Four feet hold a 52 kg battery cabinet 21 mm off an office floor. On an uneven floor two of them may take all the weight, 255 N each. Each foot fits under a 1.5 mm steel base, at a tapped M4 collar that hangs 1.2 mm below the sheet and is 5.5 mm across. The foot's centre is 19.5 mm in from the base's edge. A battery may stand right above, so no screw may rise past the base's upper face. At 3,000 cabinets a year, 12,000 feet are needed.

Moulded ABS suits 12,000 a year and is kind to floors. The foot is a cup, open below, 25 mm across and 21 high. This keeps the walls even and hides the screw head well above the floor.

Its 3 mm top is what the screw clamps. A recess 6 across and 1.5 deep clears the collar, so the foot seats on the sheet. With a 0.8 washer, an M4 x 5 screw then bites 2.4 mm, or 3.4 turns, and stops 0.3 below the base's upper face.

The side wall has 1° of draft on each face and thins from 3 to 2.3 at the floor. With 0.8 radii, a flat ring about 0.7 wide is left to stand on: 255 N over 50 mm² is 5 MPa, which is low for ABS.

The part in build123d (millimetres):

```python
"""Foot. A cup whose screw clamps its floor to the base; the origin is the middle of its top."""

from math import radians, tan
from build123d import *

FOOT_D = 25
FOOT_H = 21
FOOT_WALL, FOOT_RECESS = 3, 6  # the recess sits over the base's collar
COLLAR_H = 1.2  # drawn and tapped collars: with the sheet, 3.4 turns of M4 or more, which bear more than a class 4.8 screw
M4_CLEAR = 4.5
DRAFT = 1

lean, bore = tan(radians(DRAFT)), FOOT_D / 2 - FOOT_WALL
with BuildPart() as foot:
    with BuildSketch(Plane.XZ) as section:
        Polygon((0, -FOOT_WALL), (0, 0), (FOOT_D / 2, 0), (FOOT_D / 2 - FOOT_H * lean, -FOOT_H),
                (bore + (FOOT_H - FOOT_WALL) * lean, -FOOT_H), (bore, -FOOT_WALL), align=None)
        fillet([v for v in section.vertices() if v.X > 1 and v.Y < -1], 0.8)
    revolve(axis=Axis.Z)
    CounterBoreHole(M4_CLEAR / 2, FOOT_RECESS / 2, COLLAR_H + 0.3)

result = foot.part
```
